- Carries one end of a 3D printer's bridge along a level 6 mm rod. Both ends use it: 6,000 a year.
- Datum: the rod's axis, at mid length.
- Bushings: two, 12 x 19, centres 32 apart; cap screws 12.5 above and below the rod.
- Bridge: two 6 mm rods, 52 apart, 22 below the datum, ending 8.5 inboard.
- Cross drive: its mounting face is 31 below, its upright axis 3 inboard. A 3.04 aluminium plate with M3 holes on 26 lies against it at both ends. Under one plate hangs a motor (35 square, M3 on 26, pilot 22 x 2, which ends inside the plate); the other carries an idler. A 13 mm pulley stands above; its belt leaves inboard, 11.5 to 17.5 below the datum.
- Belt clamp: on a flat 8.5 inboard, screws 43 apart, 11.5 below.
- End switch: on one side of the printer its plunger meets the end of the carriage's floor, 32 from the datum along the rod, 29.5 below and 4 outboard.
- Load: 39 N from the belt, 4 N weight. Motor up to 70 °C.

The bridge stays square only if its rods can't rock in their ends. Each rod therefore goes 20.5 deep into a socket reamed to 5.97, a light press, in a boss 11 across.

A 2.5 web, 64 long, ties everything together. Outside it are the saddles for the two bushings; inside it is the flat for the belt clamp, with screw bosses behind. A window 16 wide lets the 13 mm pulley and its belt through. At the foot a 3 mm floor takes the motor, stiffened by a cheek at each end. The floor's holes suit motor and plate alike, so one moulding serves both ends.

Glass-filled nylon gives the stiffness, and stands the motor's warmth better than ABS. The mould opens along the bridge's rods, which suits saddles and sockets; a slide forms the motor's face and holes. Pilots are 2.4, for thread-forming screws.

The model, in FreeCAD:

```python
"""End carriage. X along the rod it runs on, Y up from it, Z outward from the web's outer face; the rod's axis, the brief's datum, is at z = 6."""

import math
import FreeCAD as App
import Part
from FreeCAD import Vector

M3_CLEAR = 3.3
DRAFT, FINE_DRAFT, WALL = 1, 0.6, 2.5
STIFF_PILOT = 2.4  # takes a 2.9 thread-forming screw in glass-filled nylon
GRIP = 0.03  # a plastic seat is this much smaller than the steel in it
VENT_D = 4
ROD_D, BUSH_D, BUSH_L = 6, 12, 19
CAP_L = 24
CAP_W = 18
EAR_PITCH = 25
EAR_D = 7.6
SOCKET_D = 11
X_MOTOR = (35, 26, 28)
SPIGOT_D = 22
MOUNT_T = 3
BELT_CLAMP_PITCH = 43
BELT_CLAMP_Y = -11.5
X_ROD_PITCH, X_ROD_DROP, X_MOTOR_DROP, X_MOTOR_IN = 52, 22, 31, 3
CARRIAGE_L, CARRIAGE_BUSH, CARRIAGE_SOCKET = 64, 16, 29
RIGHT, BACK = Vector(1, 0, 0), Vector(0, 1, 0)


def pair(pitch, y=0):
    return [(-pitch / 2, y), (pitch / 2, y)]


def square(pitch):
    return pair(pitch, -pitch / 2) + pair(pitch, pitch / 2)


def rectangle(x0, x1, y0, y1, z):
    """A rectangular wire between two corners, at height z."""
    return Part.makePolygon([Vector(x0, y0, z), Vector(x1, y0, z), Vector(x1, y1, z), Vector(x0, y1, z), Vector(x0, y0, z)])


def rib(x0, x1, y0, y1, z0, z1, draft=DRAFT):
    """A rectangular rib, wall or pocket with draft, rooted at z0."""
    d = lean(z1 - z0, draft)
    root = rectangle(x0, x1, y0, y1, z0)
    tip = rectangle(x0 + d, x1 - d, y0 + d, y1 - d, z1)
    return Part.makeLoft([root, tip], True, True)


def boss(points, d, z0, z1, draft=DRAFT):
    """Round bosses with draft, rooted at z0."""
    height = abs(z1 - z0)
    return [Part.makeCone(d / 2, d / 2 - lean(height, draft), height, Vector(x, y, z0), Vector(0, 0, z1 - z0)) for x, y in points]


def bore(start, way, d, depth):
    """A round hole (or pin) from a point, along any direction."""
    return Part.makeCylinder(d / 2, depth, Vector(*start), way)


def holes(points, d, z0, z1):
    return [bore((x, y, z0), Vector(0, 0, z1 - z0), d, abs(z1 - z0)) for x, y in points]


def cored(points, d, wide, narrow):
    """Moulded holes: d across at one end, with a core pin's draft."""
    return boss(points, d, wide, narrow, FINE_DRAFT)


def stiff_pilots(points, wide, narrow):
    """For thread-forming screws in glass-filled nylon: cored to STIFF_PILOT half way."""
    return cored(points, STIFF_PILOT + lean(wide - narrow), wide, narrow)


def rod_sockets(points, mouth, floor, through):
    """Reamed for a guide rod, which stops on the drill's cone; a vent runs on through."""
    way = math.copysign(1, floor - mouth)
    cuts = holes(points, ROD_D - GRIP, mouth, floor + way * 0.2)
    for x, y in points:
        cuts.append(Part.makeCone((ROD_D - GRIP) / 2, VENT_D / 2, 0.6, Vector(x, y, floor + way * 0.2), Vector(0, 0, way)))
        cuts.append(Part.makeCone(ROD_D / 2 + 0.4, ROD_D / 2 - 0.1, 0.5, Vector(x, y, mouth), Vector(0, 0, way)))
    return cuts + holes(points, VENT_D, floor, through)


def ears(points):
    return [(x, y + dy) for x, y in points for dy in (-EAR_PITCH / 2, EAR_PITCH / 2)]


def saddles(points, z0, z1):
    """Saddles for bushings that lie along X, each with two ears for its cap."""
    blocks = [rib(x - CAP_L / 2, x + CAP_L / 2, y - CAP_W / 2, y + CAP_W / 2, z0, z1) for x, y in points]
    return blocks + boss(ears(points), EAR_D, z0, z1)


def bush_seats(points, z):
    """LM6UU seats between two lips, and the rod's way through them."""
    cuts = []
    for x, y in points:
        cuts.append(bore((x - BUSH_L / 2 - 0.1, y, z), RIGHT, BUSH_D - GRIP, BUSH_L + 0.2))
        cuts.append(bore((x - CAP_L / 2 - 0.5, y, z), RIGHT, ROD_D + 2, CAP_L + 1))
    return cuts


def lean(length, draft=FINE_DRAFT):
    return abs(length) * math.tan(math.radians(draft))


end, floor, bushes, axis = CARRIAGE_L / 2, -X_MOTOR_DROP, pair(2 * CARRIAGE_BUSH), BUSH_D / 2
sockets, clamp, motor = pair(X_ROD_PITCH, -X_ROD_DROP), pair(BELT_CLAMP_PITCH, BELT_CLAMP_Y), axis - X_MOTOR_IN

carriage = rib(-end, end, floor - 1, CAP_W / 2, 0, -WALL)
belt_way = Part.makeBox(16, -CAP_W / 2 - 0.3 - (floor + 2), WALL, Vector(-8, floor + 2, -WALL))
carriage = carriage.cut(belt_way)  # the X belt's way

adds = saddles(bushes, 0, -WALL)
adds += saddles(bushes, 0, axis)
adds.append(rib(-end, end, floor - 1, floor + MOUNT_T, 0, motor + X_MOTOR[0] / 2, FINE_DRAFT))
adds.append(rib(-19, 19, floor - 1, floor + MOUNT_T, 0, motor - X_MOTOR[0] / 2, FINE_DRAFT))
for x in (-end, end - WALL):
    adds.append(rib(x, x + WALL, floor - 1, floor + 10, 0, motor + 4, FINE_DRAFT))
adds += boss(sockets, SOCKET_D, 0, axis - CARRIAGE_SOCKET, FINE_DRAFT)
adds += boss(clamp, 6.6, 0, axis)
carriage = carriage.fuse(adds).removeSplitter()

# trim the motor mount flat at the floor
carriage = carriage.cut(Part.makeBox(CARRIAGE_L + 2, 2, 60, Vector(-end - 1, floor - 2, -30)))

cuts = bush_seats(bushes, axis)
cuts += stiff_pilots(ears(bushes) + clamp, axis, 0)
cuts += holes(ears(bushes) + clamp, STIFF_PILOT, 0, -WALL)
cuts += rod_sockets(sockets, axis - CARRIAGE_SOCKET, -WALL, 0)
cuts.append(bore((0, floor, motor), BACK, SPIGOT_D + 0.3, MOUNT_T))
for x, z in square(X_MOTOR[1]):
    cuts.append(bore((x, floor, motor + z), BACK, M3_CLEAR, MOUNT_T))
carriage = carriage.cut(cuts).removeSplitter()

result = carriage
Part.show(result)
```
